At the head of a grapple's narrower jaw, one member has to carry the closing torque from the drive plates in the middle out to two side cheeks. The torque reaches 1,170 Nm when the jaw jams, and a log's end may put all of it on one cheek. From the middle plane the cheeks' inner faces are at 103.5 mm each side; they are 6 mm thick with 35 mm holes. Four drive plates with 40.2 mm holes slide on from the ends to 27 and 59 mm each side. The member should also set the distance between the cheeks. Mass counts, as the grapple hangs from a small excavator.

Torque with little mass calls for a round hollow section. It is turned from thick-walled S355 tube, which welds readily to the plates.

The middle is 40 mm in diameter, so the drive plates slide on with 0.2 mm of play. At 103.5 mm each side it steps down to 34.8 mm for the cheeks' holes. The shoulders set the cheeks 207 mm apart.

The stepped ends are the weakest section, with a torsion modulus of 7,370 mm³. Shared by both cheeks, the jam gives 585 Nm / 7,370 mm³ = 79 MPa. All on one cheek it gives 159 MPa, still under the shear yield of about 205 MPa.

The 20 mm bore runs right through and saves 0.6 kg. The ends stand 14 mm out of the cheeks, which makes the tube 247 mm long, and have 1 mm chamfers.

The model, in build123d:

```python
"""Narrow tube."""

from build123d import *

PLATE = 6
EDGE = 0.5  # lead-in on bores and bush ends
LEAD = 1  # lead-in on pins and tube ends
SIDE_PLAY = 1  # between the faces of two weldments
WELD_PLAY = 0.2  # spigot in a cut hole
HOOD_HALF = 100
SHORT_BOSS = 2.5
NARROW_INSIDE = HOOD_HALF + SHORT_BOSS + SIDE_PLAY
TUBE_D, TUBE_END_D, TUBE_BORE, TUBE_PROUD = 40, 35, 20, 14


def half_section(outside, inside=None):
    """The sketch that a turned piece is revolved from; contours are (diameter, z) with z rising."""
    inside = inside or [(0, outside[0][1]), (0, outside[-1][1])]
    with BuildSketch(Plane.XZ, mode=Mode.PRIVATE) as section:
        Polygon(*[(d / 2, z) for d, z in outside + inside[::-1]], align=None)
    return section.sketch


def bore(d, start, end, edge=EDGE):
    return [(d + 2 * edge, start), (d, start + edge), (d, end - edge), (d + 2 * edge, end)]


def tube_contours(inside):
    end, d = inside + PLATE + TUBE_PROUD, TUBE_END_D - WELD_PLAY
    half = [(TUBE_D, inside), (d, inside), (d, end - LEAD), (d - 2 * LEAD, end)]
    return [(d, -z) for d, z in half[::-1]] + half, bore(TUBE_BORE, -end, end)


with BuildPart() as tube:
    revolve(half_section(*tube_contours(NARROW_INSIDE)), Axis.Z)

result = tube.part
```
